The link from a model car's steering servo to its wheel needs an adjustable middle piece, one per car, 1,000 a year. The link's two ball centres are 33 mm apart. On each ball sits a plastic end whose face is 14 mm from the ball's centre, which leaves 5 mm between the faces. Each end has an M2 thread 7 mm deep, one right-hand and one left-hand. The plastic grips the thread, so no locking is needed.

The owner centres the steering by changing the length up to 1 mm either way, with the link in place and a small spanner. At stall the servo pushes or pulls with 14 N.

Opposite threads let the owner turn the piece without taking the link off. One full turn changes the length by 2 × 0.4 = 0.8 mm, and one flat of the hexagon by 0.13 mm.

The piece is 17 mm long, so 6 mm of thread sits in each end. A 1 mm change takes 0.5 mm at each side, and the 7 mm threads allow that.

Only 5 mm shows between the plastic ends. I use 2 mm of it for a hexagon, 3.5 mm across flats, and leave 1.5 mm on each side so that the ends can close in. The threads stop 0.9 mm short of the hexagon.

It is turned from 7075-T6 hexagon bar and anodised. The load is light: 14 N on the 1.8 mm² thread core is about 8 MPa.

CAD program (FreeCAD, mm):

```python
"""Short turnbuckle."""

import math

import FreeCAD as App
import Part
from FreeCAD import Vector

M2 = 2
TIP_CHAMFER = 0.25
GROMMET_LIP = 1.5
WHEELBASE = 112
FRONT_R = 11.5
CLEARANCE, CARBON = 2.5, 1.5
DECK = CLEARANCE + CARBON
FRONT_Z = DECK + GROMMET_LIP
FRONT_TOP = FRONT_Z + CARBON
TRAIL = 4
KINGPIN = (WHEELBASE + TRAIL, 28)
BLOCK_H = 5
BLOCK_Z = FRONT_R - BLOCK_H / 2
ARM_BOSS = 0.7
DRAG_HOLE = (7, -0.5)
PIVOT_H = 3.2
ROD_END_L = 14
TURNBUCKLE_AF = 3.5
TURNBUCKLE_HEX = 3
TURNBUCKLE_GRIP = 6
TURNBUCKLE_GAP = 1.5
SERVO_X = 115.5
SERVO_T = 11
SERVO_SHAFT_Y = -5
SERVO_BOSS = 3
SPLINE_L = 3
SERVO_Z = FRONT_TOP + SERVO_T / 2
HORN_R = 8.5
HORN_L = 5
HORN_SOCKET = 2.7
HORN_X = SERVO_X + SERVO_BOSS + SPLINE_L - HORN_SOCKET
SERVO_BALL = (HORN_X + HORN_L + PIVOT_H / 2, SERVO_SHAFT_Y, SERVO_Z + HORN_R)
DRAG_BALL = (KINGPIN[0] + DRAG_HOLE[0], KINGPIN[1] + DRAG_HOLE[1], BLOCK_Z + BLOCK_H + ARM_BOSS + PIVOT_H / 2)

SHORT_SPAN = round(math.dist(DRAG_BALL, SERVO_BALL))


def turnbuckle_half(span):
    """From the middle to the end of the shank, and to the tip."""
    return span / 2 - ROD_END_L - TURNBUCKLE_GAP, span / 2 - ROD_END_L + TURNBUCKLE_GRIP


shank, half = turnbuckle_half(SHORT_SPAN)
turnbuckle = Part.makeCylinder(M2 / 2, 2 * half, Vector(0, 0, -half))
tips = [e for e in turnbuckle.Edges if isinstance(e.Curve, Part.Circle)]
turnbuckle = turnbuckle.makeChamfer(TIP_CHAMFER, tips)

hex_half = min(TURNBUCKLE_HEX / 2, shank)
hex_r = TURNBUCKLE_AF / 2 / math.cos(math.pi / 6)
corners = [
    Vector(hex_r * math.cos(i * math.pi / 3), hex_r * math.sin(i * math.pi / 3), -hex_half)
    for i in range(6)
]
hexagon = Part.Face(Part.makePolygon(corners + corners[:1])).extrude(Vector(0, 0, 2 * hex_half))

result = turnbuckle.fuse(hexagon).removeSplitter()
Part.show(result)
```
